- Closes the space between two parallel girders beside a cart's drive wheel, and ties them together.
- Datum: the girders' lower edge. Their facing sides are 556 mm apart, and the deck lies 585 mm up.
- One wall stands 650 mm from the wheel's axle, the other 360. The wheel's radius is 250.
- On the far side of the inner girder's 12 mm web, in line with the first wall, a 120 mm square arm with 12 mm walls is welded on, centred 170 mm up. It brings in 23 kN up or down and 5.4 kN m, reversing with each change of direction.
- Painted, indoors; 80 a year.

The arm's moment is what needs an answer. Its upper and lower walls are 108 mm apart, so they push and pull on the girder with 5.4 / 0.108 = 50 kN each. A bare 12 mm web would flex under that, so the wall stands edge-on right behind the arm.

Through the web, each force spreads to about 72 mm of the wall's edge. At 12 mm thick that is 50,000 / (72 x 12) = 58 N/mm², easy for S235.

I make it a plain rectangle of 556 x 585: full depth, so that it welds to both girders and the deck, and without openings. The second wall has less to do, but the same plate serves there and leaves about 100 mm to the wheel. Laser cutting gives square edges for the fillet welds.

CAD program (CadQuery, mm):

```python
"""Wheel box wall."""

import cadquery as cq

WIDTH = 4000
WALL = 600
PLATE = 12  # webs, ribs, cross members
FLANGE_T = 15
WEB_H = WALL - FLANGE_T
RIB_TOP = 80
WEB_OUT = WIDTH / 2 - RIB_TOP
WEB_X = WEB_OUT - PLATE / 2
WHEEL_X = 1630
GIRDER_X = 2 * WHEEL_X - WEB_X  # inner wheel girder
width = WEB_X - GIRDER_X - PLATE
height = WEB_H
t = PLATE

result = cq.Workplane("XY").box(width, height, t, centered=(True, False, True))
```
